Scrap enters a shredder's hood from a belt at the front and falls into a hopper 1,350 wide. This piece is the inner skin of the hood's left side. From the middle of the sill, the inlet's side lies 740 to the left and the hopper's wall 675. The outer skin's inner face is at 822, and its front flange is 3 thick. The ceiling runs level at 1,350 above the sill to 1,120 behind it, slopes to (1685, 1160), drops to (1685, 450) and returns to (1399, 2). Pieces up to 1.2 m long slide along the skin and must not catch on an edge; 40 are needed each year.

Nothing on the inside may stop a sliding crate, so one sheet runs from the inlet to the hood's rear without a seam. It is 3 mm S235, cut by laser and folded, and left bare where scrap rubs it.

The front strip stands at 740 and starts just behind the outer skin's flange. Between 135 and 235 behind the sill the sheet comes in by 65, at about 33°, which guides scrap toward the middle. From there it stands flush with the hopper's wall at 675.

The flat part follows the ceiling's line all round, so the two are welded edge to face. The ceiling's folds are rounded, and I round three of the sheet's corners by 6 to suit. Toward the outer skin a hollow of 144 remains.

The model, in FreeCAD:

```python
"""Left inlet liner."""

import math
import FreeCAD as App
import Part
from FreeCAD import Vector

HALF = 675  # half the hopper's width
BEND = 1.5  # inner bend radius, in thicknesses
SILL_Y = -527
SKIN_T = 3
LEDGE_Y = 870
INLET_X = 740
INLET_H = 1350
CEILING = [(SKIN_T, INLET_H), (1120, INLET_H), (1685, 1160), (1685, 450), (LEDGE_Y - SILL_Y + 2, 2)]
FLARE = [(HALF, 235), (INLET_X, 135)]


def outline(points):
    """A face through corners (u, v) or (u, v, radius)."""
    corners = [Vector(p[0], p[1], 0) for p in points]
    arcs, ends = [], []
    for k, corner in enumerate(corners):
        if len(points[k]) == 2:
            arcs.append(None)
            ends.append((corner, corner))
            continue
        radius = points[k][2]
        back = (corners[k - 1] - corner).normalize()
        ahead = (corners[(k + 1) % len(corners)] - corner).normalize()
        half_angle = back.getAngle(ahead) / 2
        setback = radius / math.tan(half_angle)
        start, end = corner + back * setback, corner + ahead * setback
        middle = corner + (back + ahead).normalize() * (radius / math.sin(half_angle) - radius)
        arcs.append(Part.Arc(start, middle, end).toShape())
        ends.append((start, end))
    edges = []
    for k, arc in enumerate(arcs):
        if arc:
            edges.append(arc)
        edges.append(Part.LineSegment(ends[k][1], ends[(k + 1) % len(ends)][0]).toShape())
    return Part.Face(Part.Wire(edges))


def side(points, x=0):
    """An outline in (y, z), on the plane at x."""
    face = outline(points)
    face.Placement = App.Placement(Vector(x, 0, 0), App.Rotation(Vector(1, 1, 1), 120))
    return face


def rounded(points, radius):
    return [(*point, radius) for point in points]


def make_inlet_liner():
    inner, outer = BEND * SKIN_T, (BEND + 1) * SKIN_T
    (x0, y0), (x1, y1) = FLARE
    shift = SKIN_T * math.tan(math.atan2(x1 - x0, y0 - y1) / 2)  # from a bend's corner to the one on the sheet's other face
    sheet = outline([
        (HALF, 300),
        (x0, y0, outer),
        (x1, y1, inner),
        (INLET_X, SKIN_T),
        (INLET_X + SKIN_T, SKIN_T),
        (x1 + SKIN_T, y1 + shift, outer),
        (x0 + SKIN_T, y0 + shift, inner),
        (HALF + SKIN_T, 300),
    ]).extrude(Vector(0, 0, INLET_H))
    plate = side([(300, 0), (300, INLET_H), *rounded(CEILING[1:4], 6), CEILING[4], (CEILING[4][0], 0)], x=HALF)
    return sheet.fuse(plate.extrude(Vector(SKIN_T, 0, 0))).removeSplitter()


part = make_inlet_liner()

result = part.mirror(Vector(0, 0, 0), Vector(1, 0, 0))
Part.show(result)
```
